The controller of a wall-mounted switch panel enters the door from the front. Two of these parts, one at each side, hold it there.

- Datum: centre of the door's cut-out, at the outer face. The cut-out is 138 mm square and the door 1.52 mm thick.
- Behind the door the case is at most 137.4 mm wide. Its flat back lies 28.5 mm behind the datum.
- Bosses in that back, 59 mm to the side and 8 mm above and below centre, take 2.9 mm thread-forming screws.
- Squeeze the foam gasket under the bezel from 1.5 to 1 mm. At 50 kPa on 1,690 mm² that takes 85 N, shared by both parts.
- Hold a cable tie, under 5 mm wide, round two 2.9 mm wires that run upward beside the case, 17 mm behind the datum.
- Fitted from behind, in dry air at up to 56 °C.
- 4,000 a year.

The part has to pull the case back by a set amount, so I made it an angle whose leg is also the gauge. From the foot's bearing face to the leg's end it measures 28.5 - 1.52 = 26.98 mm. Once the foot lies flat on the case, the gasket is at 1 mm and more turning of the screws adds nothing.

It is laser cut and folded from 1.52 mm galvanised steel, which needs no tool of its own for 4,000 a year. The leg's inner face stands 71.2 mm from centre, 2.2 mm outside the cut-out, so it lands on the door. The bend starts at 69.7 mm, past the case's edge, and the foot stays flat.

Each part carries 42.5 N, 13 mm from its screws. Between the two 3.2 mm holes and the edges, 21.6 mm of width is left: 42.5 x 13 / 8.32 mm³ = 66 MPa, which mild steel bears easily.

Two 5 x 3 mm slots, 8 mm apart, take the tie on either side of the wires.

CAD program (build123d, mm):

```python
"""Controller clamp. Screwed to the back of the case, its leg bears on the door."""

from build123d import *

SHEET, BEND_R = 1.52, 1.5  # thickness of this part and of the door; inside radius of the bend
CASE_REAR = -28.5
GRIP_X = 72
GRIP_W = 28
GRIP_FOOT = 18
GRIP_SCREW = (59, 8)
GRIP_TIE_Z = -17  # each clamp's leg takes the tie of a lamp's wires
BOARD_HOLE = 3.2
TIE_SLOT = (5, 3)
TIE_SLOT_PITCH = 8
CUT = Mode.SUBTRACT
SIDES = (-1, 1)


def corners(x, y):
    return [(i * x, j * y) for i in SIDES for j in SIDES]


def row(count, pitch, middle=0):
    return [middle + (k - (count - 1) / 2) * pitch for k in range(count)]


def rects(plane, w, h, spots=((0, 0),), r=0):
    with BuildSketch(plane) as sketch:
        with Locations(*spots):
            RectangleRounded(w, h, r) if r else Rectangle(w, h)
    return sketch.sketch


def folded(plane, line, t, r):
    """Section of a sheet along its middle line, with square bends of inside radius r."""
    line = [Vector(p) for p in line]
    normals = [(b - a).normalized().rotate(Axis.Z, 90) for a, b in zip(line, line[1:])]
    shifts = [normals[0], *(a + b for a, b in zip(normals, normals[1:])), normals[-1]]
    right, left = ([p + s * (side * t / 2) for p, s in zip(line, shifts)] for side in SIDES)
    with BuildSketch(plane) as sketch:
        Polygon(*right, *reversed(left), align=None)
        for k in range(1, len(line) - 1):
            inner, outer = (left[k], right[k]) if normals[k - 1].cross(normals[k]).Z > 0 else (right[k], left[k])
            fillet(sketch.vertices().sort_by_distance(inner)[0], r)
            fillet(sketch.vertices().sort_by_distance(outer)[0], r + t)
    return sketch.sketch


back = CASE_REAR - SHEET / 2
with BuildPart() as clamp:
    extrude(folded(Plane.XZ, [(GRIP_X - GRIP_FOOT, back), (GRIP_X, back), (GRIP_X, -SHEET)], SHEET, BEND_R), GRIP_W / 2, both=True)
    fillet(clamp.edges().filter_by(Axis.Z).group_by(Axis.X)[0], 3)
    with Locations(*corners(*GRIP_SCREW)[2:]):
        Hole(BOARD_HOLE / 2)
    extrude(rects(Plane.YZ.offset(GRIP_X), *TIE_SLOT, [(0, z) for z in row(2, TIE_SLOT_PITCH, GRIP_TIE_Z)], r=1), SHEET, both=True, mode=CUT)

result = clamp.part
```
